A robot's long skirt has a white front panel and a white hip cover, both 3 mm thick, and needs a coloured left side that also ties them together. Heights are from the floor, other sizes from the robot's vertical axis. The skirt's outside is 270 mm to the side at a height of 250, 247 at 500, 192 at 765 and 128 at 900. The front panel ends 76 mm ahead of the axis between heights of 385 and 590, and runs forward to about 140 at the hem. The hip cover starts at 768 and meets the front panel beside the axis; both end at 914. Below, the side is bonded to a collar from 215 to 280, whose radius falls from 265 to 263 mm, with a root radius of 1.5. A removable rear hatch reaches 130 mm to the side and needs a ledge behind its edge. The part carries only covers and a leaning hand. 120 are needed a year.

The side lies one wall deeper than its neighbours. It can then run on beneath them and serve as the backing strip for their joints, with no separate strips to fit.

It is vacuum-formed from 4 mm ABS, which stretches by about a quarter in area and so ends near the 3 mm drawn, with its outside 3.1 mm under the skirt's surface: the panels' thickness and a 0.1 mm glue line. It reaches 164 mm ahead of the axis, so the front panel has 88 mm of overlap at mid-height and still about 24 mm at the hem. Upward it continues under the hip cover to 900 mm and backs the seam between the two panels.

At the rear it stops 116 mm from the centre, which leaves a 14 mm ledge behind the hatch. The lower edge is at 216.5 mm, clear of the collar's root radius. All its edges are straight cuts, because the neighbours hide the front and top ones.

The part in build123d (millimetres):

```python
"""Left skirt side."""

import math
from bisect import bisect
from functools import cache
from itertools import accumulate
from build123d import *

SHELL = 3
BOND = 0.1
HEM_Z = 215
STEP_ROOT = 1.5
SKIRT = (
    (175, 273, 273, 273, 2, 2, 0, -110, 0),
    (250, 270, 270, 270, 2, 2, 0, -100, 0),
    (300, 268, 268, 268, 2, 2, 0, -85, 0),
    (400, 260, 260, 257, 2.15, 2, 4, -76, 0.5),
    (500, 247, 248, 241, 2.4, 2, 8, -76, 1),
    (600, 230, 233, 223, 2.7, 2, 12, -76, 1.5),
    (700, 208, 211, 202, 2.9, 2, 17, -50, 2),
    (765, 192, 193, 184, 3, 2.05, 19, -14, 2.5),
    (795, 181, 183, 170, 3, 2.1, 16, -4, 3),
    (820, 163, 173, 149, 3, 2.3, 4, -4, 3),
    (860, 145, 155, 120, 2.9, 2.6, 0, -4, 3),
    (900, 128, 135, 92, 2.8, 2.8, 0, -4, 3),
    (935, 117, 123, 77, 2.8, 2.8, 0, -4, 3),
)
RIDGE_W = 45
WAIST_Z = 900
GORE_Y = -76
LAP = 14
GORE = [(-150, 200), (GORE_Y, 325), (GORE_Y, 665), (12, 782)]
HATCH_HALF = 130


def evenly(rows, count):
    """Rows at even steps, on curves that pass through the given ones and never overshoot them."""
    steps = [math.hypot(b[0] - a[0], max(abs(v - u) for u, v in zip(a[1:4], b[1:4]))) for a, b in zip(rows, rows[1:])]
    rates = [[(v - u) / h for u, v in zip(a, b)] for a, b, h in zip(rows, rows[1:], steps)]
    slopes = [rates[0], *([2 * p * q / (p + q) if p * q > 0 else 0 for p, q in zip(a, b)] for a, b in zip(rates, rates[1:])), rates[-1]]
    out = []
    for i in range(count):
        s, k = i * sum(steps) / (count - 1), 0
        while k < len(steps) - 1 and s > steps[k]:
            s, k = s - steps[k], k + 1
        t, h = s / steps[k], steps[k]
        out.append([(1 + 2 * t) * (1 - t) ** 2 * a + t * (1 - t) ** 2 * h * p + t * t * (3 - 2 * t) * b + t * t * (t - 1) * h * q for a, b, p, q in zip(rows[k], rows[k + 1], slopes[k], slopes[k + 1])])
    return out


def half_section(z, half, depth, full, ridge, crest, draft, spans):
    """Points from +x round to -x on the side that depth points to; both ends lean in by the draft."""
    fine, lean = [], math.tan(math.radians(draft)) * abs(depth)
    for k in range(401):
        t = math.pi * k / 400
        rise = abs(math.sin(t)) ** (2 / full) if 0 < k < 400 else 0
        sunk = min(max((crest - depth * rise) / RIDGE_W, 0), 1)
        width = half - lean * rise - ridge * sunk * sunk * (3 - 2 * sunk)
        fine.append(Vector(width * math.copysign(abs(math.cos(t)) ** (2 / full), math.cos(t)), depth * rise, z))
    run = [0, *accumulate((b - a).length for a, b in zip(fine, fine[1:]))]
    spots = [(bisect(run, s := run[-1] * k / spans) - 1, s) for k in range(1, spans)]
    return [fine[0], *(fine[i] + (fine[i + 1] - fine[i]) * ((s - run[i]) / (run[i + 1] - run[i])) for i, s in spots), fine[-1]]


@cache
def skin(rows, count, spans, sunk, side, runout):
    """The body lofted through rows, sunk by a wall. side -1 or 1 gives the front or rear half, which runs on past y = 0 by runout."""
    rows, wires = evenly(rows, count), []
    rings = [half_section(z, half, -front, nf, ridge, crest, draft, spans)[:-1] + half_section(z, half, back, nb, 0, 0, draft, spans)[:0:-1] for z, half, front, back, nf, nb, ridge, crest, draft in rows]
    for i, ring in enumerate(rings):
        below, above, lean = rings[max(i - 1, 0)], rings[min(i + 1, count - 1)], math.tan(math.radians(rows[i][-1]))
        inward = [(ring[(j + 1) % len(ring)] - ring[j - 1]).cross(above[j] - below[j]).normalized() for j in range(len(ring))]
        points = [p + n * sunk for p, n in zip(ring, inward)]
        if i in (0, count - 1):
            level = sum(p.Z for p in points) / len(points)
            points = [Vector(p.X, p.Y, level) for p in points]
        left, right = (Vector(p.X, 0, p.Z) for p in (points[0], points[spans]))
        edges = {}
        for way, between in ((-1, points[1:spans]), (1, points[:spans:-1])):
            ends = [Vector(-lean, way * end, 0).normalized() * (between[0] - left).length for end in (1, -1)]
            edges[way] = Edge.make_spline([left, *between, right], ends, parameters=list(range(spans + 1)), scale=False)
        past = [p + Vector(way * 0.06, -side, 0) * runout for p, way in ((right, -1), (left, 1))] if runout else []
        chord = [right, *past, left]
        wires.append(Wire([edges[side], *(Edge.make_line(a, b) for a, b in zip(chord, chord[1:]))] if side else list(edges.values())))
    return Solid.make_loft(wires)


def skirt_skin(sunk=0, side=0, runout=0):
    return skin(SKIRT, 46, 28, sunk, side, runout)


def slab(x=(-600, 600), y=(-600, 600), z=(-600, 1700)):
    x, y, z = sorted(x), sorted(y), sorted(z)
    return Solid.make_box(x[1] - x[0], y[1] - y[0], z[1] - z[0], Plane((x[0], y[0], z[0])))


@cache
def make_left_skirt_side():
    """Runs on under front panel and hip cover to the waist, and backs their joint."""
    with BuildPart() as side:
        add(skirt_skin(SHELL + BOND) & slab(x=(HATCH_HALF - LAP, 400), y=(GORE[0][0] - LAP, 400), z=(HEM_Z + STEP_ROOT, WAIST_Z)))
        add(skirt_skin(2 * SHELL + BOND), mode=Mode.SUBTRACT)
    return side.part


result = make_left_skirt_side()
```
